A cylindrical ball nut sits in a bore of a slide's guide block, pushed against a shoulder at its far end. This part holds it there and also takes the blow of a bumper.

- Datum: the nut's free end face, 24 mm across, 10 mm inside the block's end.
- The block has an M25 x 0.75 internal thread from its end face past the nut's end.
- A 12 mm ball screw runs through the middle and must not touch.
- The bumper enters the block's bore and lands on this part with a flat ring, about 15.3 to 18.4 mm in diameter.
- Peak pull from the nut: 0.5 kN. Bumper blow toward the nut: 2.4 kN.
- It must end within 6 mm of the nut, or the slide loses stroke.
- It has to be tightened from the open end of the bore.
- Quantity: 1,000 a year. Greased, indoors.

A plain threaded ring does all three jobs. I turn it from C45 bar, with the thread and the clamping face in one chucking, so that it presses squarely on the nut. Blackening is enough in grease.

At 5 mm thick with 0.5 mm chamfers it keeps 4 mm of thread, about five turns. The 0.5 kN pull is small for a 25 mm thread. The bumper's blow goes through the ring into the nut and on to the shoulder. Each blow also unloads the thread, and nothing in the ring's shape keeps it from turning back. So it goes in with medium threadlocker, on threads cleaned of grease.

The 14 mm bore clears the screw by 1 mm all round. There is no room for a hexagon inside the block, so a pin spanner turns the ring by two 2.5 mm holes, 19.5 mm apart. They are 3 mm deep and stay blind, which keeps the clamping face whole and leaves most of the outer face to the bumper.

CAD program (CadQuery, mm):

```python
"""Nut ring. M25 x 0.75, along z from the face that meets the bumper."""

import math
import cadquery as cq

DRILL_POINT = 118


def both(*points):
    """Each point (x, ...) and its mirror image in x."""
    return [(side * x, *rest) for x, *rest in points for side in (1, -1)]


SCREW_BORE = 14
RING_D = 25
RING_T = 5
RING_CHAMFER = 0.5
RING_PINS = both((9.75, 0))
RING_PIN_D = 2.5
RING_PIN_DEPTH = 3


def point_of(d):
    return d / 2 / math.tan(math.radians(DRILL_POINT / 2))


def drilled(d, depth):
    """What a twist drill takes away above z = 0."""
    return (
        cq.Workplane("XZ")
        .polyline([(0, 0), (0, depth + point_of(d)), (d / 2, depth), (d / 2, 0)])
        .close()
        .revolve(360, (0, 0, 0), (0, 1, 0))
    )


ring = (
    cq.Workplane("XY")
    .circle(RING_D / 2)
    .extrude(RING_T)
    .edges("%CIRCLE")
    .chamfer(RING_CHAMFER)
    .faces(">Z")
    .workplane(origin=(0, 0, RING_T))
    .hole(SCREW_BORE)
)
for x, y in RING_PINS:
    ring = ring.cut(drilled(RING_PIN_D, RING_PIN_DEPTH).translate((x, y, 0)))

result = ring
```
